Each plug-in module of a 120/240 V surge protector needs a terminal from its socket clip to the varistor's line electrode.

Datum: Y = 0 is the outer face of the module's 2 mm polycarbonate back wall, positive outward. X = 0 is the plane where the housing's halves close. Z = 0 is mid-height. Sizes in mm.

- Wall slot: 6.6 along Z, 1.41 along X, centred at X 0, Z -17.5.
- Clip: jaws 8 wide for a 1.21 thick blade, gripping at Y 10.8. Blades must end by Y 14.2, so that the shutter is fully open first.
- Electrode tab: 8 wide, parallel to the wall, rear face at Y -5, end at X 7. Varistor and solder thickness shift it along X.
- Housing side wall: X 10.

Loads: repeated 10 kA surges, a fault of 15,000 A²s, and 17 N in plugging or pulling. Indoors, -25 to 60 °C. 60,000 a year.

The clip and the electrode tab present faces at right angles, so one strip with a single bend joins them. I stamp it from 1.21 mm brass, to suit the clip, and tin it for contact and soldering.

- **Blade:** 8 mm wide like the jaws and 14 mm long. It passes the grip line by 3.2 mm and stops 0.2 mm short of the shutter limit.
- **Neck:** 6.4 mm wide, closed in by the housing's halves. Its shoulders carry the plugging force: 17 N / (2 × 0.7 × 1.21 mm²) = 10 MPa on the wall.
- **Current:** the neck has 7.7 mm². A fault warms it by 15,000 × 6.2e-8 / ((7.7e-6)² × 3.2e6) = 5 K, so brass conducts well enough.
- **Leg:** it lies flat on the tab for 5.2 mm. It runs along X, so a thicker varistor only slides the lap.
- **Bend:** the 1.2 mm inner radius leaves 0.5 mm of straight strip before the shoulders.

The model, in build123d:

```python
"""Line terminal. Y counts from the module's front face: the brief's Y = 0 is at MOD_L, 52 mm. X and Z are as in the brief."""

from build123d import *

T, R = 1.21, 1.2  # default strip thickness, inner bend radius
MOD_L = 52
WALL = 2
BRASS = 1.21
LINE, NEUTRAL, SENSE = BLADES = -17.5, 13, 25  # z
BLADE_W = 8
BLADE_L = 14
NECK = 0.8
LAP_Y, LAP_X = 47, 7  # the line tab laps on its terminal along x, which takes up the thickness of disc and solder


def span(size, middle=0):
    return middle - size / 2, middle + size / 2


def bent(path, t=T, r=R):
    """Section of a strip that is bent along this middle line."""
    points = [Vector(p) for p in path]
    ways = [(b - a).normalized() for a, b in zip(points, points[1:])]
    left, right = [], []
    for p, a, b in zip(points, ways[:1] + ways, ways + ways[-1:]):
        out = Vector(0, 0, 1).cross(a + b) * (t / 2 / (1 + a.dot(b)))
        radii = (0, 0) if a is b else (r, r + t) if a.cross(b).Z > 0 else (r + t, r)
        left.append(((p + out).X, (p + out).Y, radii[0]))
        right.append(((p - out).X, (p - out).Y, radii[1]))
    return right + left[::-1]


def plane(axis, at):
    """Sketch plane square to an axis. X: (y, z); Y: (x, z); Z: (x, y)."""
    return {"X": Plane.YZ.offset(at), "Y": Plane.XZ.offset(-at), "Z": Plane.XY.offset(at)}[axis]


def pad(axis, reach, corners, draft=0, mode=Mode.ADD):
    """Sketches corners (u, v, radius) and extrudes them from one level on the axis to another."""
    start, end = (plane(axis, at) for at in reach)
    with BuildSketch(start) as sketch:
        Polygon(*[c[:2] for c in corners], align=None)
        for u, v, *r in corners:
            if any(r):
                fillet(sketch.vertices().sort_by_distance((u, v))[0], r[0])
    way = end.origin - start.origin
    solid = Solid.extrude(sketch.sketch.face(), way)
    if draft:
        flanks = solid.faces().filter_by(start, reverse=True)
        solid = solid.draft(flanks, Plane(start.origin, z_dir=way), draft)
    add(solid, mode=mode)
    return solid


BLADE_ROOT = MOD_L - WALL - 0.1


def blade(z, length=BLADE_L):
    """Outline (y, z) of a plug blade, necked where the shell's back wall holds it."""
    outside, half = MOD_L + 0.1, BLADE_W / 2
    edge = [(BLADE_ROOT, half, 0), (BLADE_ROOT, half - NECK, 0), (outside, half - NECK, 0), (outside, half, 0), (MOD_L + length, half, 1.5)]
    return [(y, z - v, r) for y, v, r in edge] + [(y, z + v, r) for y, v, r in edge[::-1]]


LINE_PATH = [(0, BLADE_ROOT), (0, LAP_Y + BRASS / 2), (LAP_X, LAP_Y + BRASS / 2)]

with BuildPart() as part:
    pad("Z", span(BLADE_W, LINE), bent(LINE_PATH, BRASS))
    pad("X", span(BRASS), blade(LINE))

result = part.part
```
